- Job: closes the joint between a pool cleaner's fixed intake chimney and the lift-out dirt basket above it, so that the pump draws through the intake.
- Below: the chimney's flat rim, 34.4 × 174.4 mm outside, around an opening of 29.3 × 169.3 mm. The seal stays on this rim.
- Above: the basket's flat underside stops 2.2 mm over the rim, on stops of its own. Its mouth is 28 × 166 mm, on the same centre.
- Around: a pocket in the basket, 35.6 × 175.6 mm with 6.3 mm corners, comes down over the rim.
- Force: the lid can hold the basket down with about 15 N.
- Environment: chlorinated or salted water; squeezed and released at each emptying.
- Quantity: 20,000 a year.

The gap is fixed at 2.2 mm and only 15 N is available, so the material must be very soft. I take self-adhesive foam of EPDM, which withstands chlorine and salt, 3 mm thick: the basket squeezes it by 0.8 mm, about a quarter. The rim backs about 1,010 mm² of the ring, so 15 N gives 15 kPa, which suits a soft foam.

A flat ring needs only die cutting from sheet. The outside follows the rim at 34.4 × 174.4 mm, which leaves 0.6 mm to the pocket on every side as the basket drops in. Its corners are 6.5 mm, so they clear the pocket's.

The window is 28 × 166 mm, the size of the basket's mouth. The foam therefore overhangs the chimney's opening by 0.7 mm on the long sides and 1.7 mm at the ends, and still leaves the mouth clear. The adhesive face goes on the rim, so the seal stays behind when the basket is lifted.

The model, in CadQuery:

```python
"""Intake seal."""

import cadquery as cq

MOUTH, INTAKE_SEAL, INTAKE_SEAL_T, SOCKET_R = (28, 166), (34.4, 174.4), 3, 6.5  # the basket squeezes the foam on the intake's rim by a quarter

seal = cq.Workplane("XY").rect(*INTAKE_SEAL).extrude(INTAKE_SEAL_T).edges("|Z").fillet(SOCKET_R)
mouth = cq.Workplane("XY").rect(*MOUTH).extrude(INTAKE_SEAL_T).edges("|Z").fillet(4)

result = seal.cut(mouth)
```
